A robot's knee is pulled by a rod on a crank. The crank is held on one side only, by its drive, and the rod's pull would tilt the drive's bearing. Give it a second support on the far side.

Measure outward from the ends of the two sleeves on the crank's posts. The posts are 11.98 mm thick and stand out 4.1 mm. One lies 38 mm from the crank's axis, the other 30 mm on the opposite side. Each has an M5 thread in its end, for a screw with a 16 mm washer. On the axis, the leg's shell holds a lined bush of 30 mm bore, from 4.5 to 14.5 mm. The boss round it is 42 mm across. The shell's wall comes as near as 50.5 mm to the axis.

Your part carries 5.5 kN in hard running, and 13.4 kN if full torque meets the end of travel. It swings through 132 degrees. Two per robot.

The part is a plate with a journal. The plate fits over both posts and the journal runs in the bush. The plate's front end reaches 50 mm from the axis, which leaves 0.5 mm to the shell's wall.

The plate is 4.3 mm thick. That leaves 0.2 mm to the bush's boss, and the posts end 0.2 mm below its face, so the washers clamp the plate and not the posts. If the front post takes it all, it bears on 12 x 4.1 mm, 272 MPa at 13.4 kN. Aluminium holes would wear loose under such repeated loads, so the part is heat-treated 42CrMo4.

The journal is 29.97 mm and 9.7 mm long, of which 8.2 mm bears in the bush: 55 MPa at worst and 22 MPa in running. It is bored to 24 mm for weight. With the load 5.1 mm from the plate, this tube bends with only about 50 MPa at its foot.

Plate and journal are milled from one bar. The journal is then ground, as the bush's lining needs a smooth surface, and the part is blackened.

Without relief, the grinding wheel would leave a fillet at the plate, and the bush begins only 0.2 mm from there. A sharp end would shave the lining when the shell is put on. So the journal has a groove 1 mm wide and 0.3 mm deep at its foot, and a 0.5 mm chamfer at its end. They take 1.3 mm of the 9.5 mm that lies in the bush.

The part in FreeCAD (millimetres):

```python
"""Crank cheek. z runs outward along the crank's axis, and the sleeves end at z = 25; the front post is at +x."""

import math
import FreeCAD as App
import Part
from FreeCAD import Vector

KNEE = dict(nose=4)
KNEE_FACE = -17
THIGH_HALF = 22.5
KNEE_LINK = dict(crank=38, eye=12, web=5)
CRANK_POST, CRANK_TAIL, CRANK_SLEEVE, CRANK_CHEEK_T, CRANK_BUSH = 12, 30, 16, 4.3, (30, 34, 10)
CRANK_JOURNAL = CRANK_BUSH[0] - 0.03  # 30 f7, for an ISO 3547 wrapped bush in its 34 H7 seat
JOURNAL_GROOVE, JOURNAL_CHAMFER = (1, 0.3), 0.5  # the grinding wheel's relief: width, depth; the lead into the bush's lining


def polar(r, angle, about):
    return about + Vector(r * math.cos(math.radians(angle)), r * math.sin(math.radians(angle)), 0)


def belt(a, ra, front, back, rb):
    """A middle circle, a smaller one on either side of it along x, and the tangents between them."""
    fore = math.degrees(math.acos((ra - rb) / (front - a).Length))
    aft = math.degrees(math.acos((ra - rb) / (back - a).Length))
    a1, a2 = polar(ra, fore, a), polar(ra, 180 - aft, a)
    a3, a4 = polar(ra, 180 + aft, a), polar(ra, -fore, a)
    b1, b2 = polar(rb, 180 - aft, back), polar(rb, 180 + aft, back)
    f1, f2 = polar(rb, -fore, front), polar(rb, fore, front)
    return Part.Face(Part.Wire([
        Part.Arc(a1, polar(ra, 90, a), a2).toShape(),
        Part.LineSegment(a2, b1).toShape(),
        Part.Arc(b1, polar(rb, 180, back), b2).toShape(),
        Part.LineSegment(b2, a3).toShape(),
        Part.Arc(a3, polar(ra, 270, a), a4).toShape(),
        Part.LineSegment(a4, f1).toShape(),
        Part.Arc(f1, polar(rb, 0, front), f2).toShape(),
        Part.LineSegment(f2, a1).toShape(),
    ]))


def disc(d, start, end, x=0):
    return Part.makeCylinder(d / 2, end - start, Vector(x, 0, start))


CRANK_POSTS = (KNEE_LINK["crank"], -CRANK_TAIL)
CRANK_CHEEK_Z = KNEE["nose"] + KNEE_LINK["web"] + CRANK_SLEEVE
grinding_stock = 0

journal, top, end = CRANK_BUSH[0], CRANK_CHEEK_Z + CRANK_CHEEK_T, THIGH_HALF - KNEE_FACE - 0.5
front, back = [Vector(x, 0, CRANK_CHEEK_Z) for x in CRANK_POSTS]
outline = belt(Vector(0, 0, CRANK_CHEEK_Z), journal / 2 + 4, front, back, KNEE_LINK["eye"])
plate = outline.extrude(Vector(0, 0, CRANK_CHEEK_T))

groove = disc(CRANK_JOURNAL - 2 * JOURNAL_GROOVE[1], top, top + JOURNAL_GROOVE[0])
seat = disc(CRANK_JOURNAL + grinding_stock, top + JOURNAL_GROOVE[0], end)
rim = [e for e in seat.Edges if e.BoundBox.ZMin > end - 0.01]
seat = seat.makeChamfer(JOURNAL_CHAMFER + grinding_stock / 2, rim)

cheek = plate.multiFuse([groove, seat]).removeSplitter()
cheek = cheek.cut(disc(journal - 6, top, end))
for x in CRANK_POSTS:
    cheek = cheek.cut(disc(CRANK_POST, CRANK_CHEEK_Z, top, x))

result = cheek.removeSplitter()
Part.show(result)
```
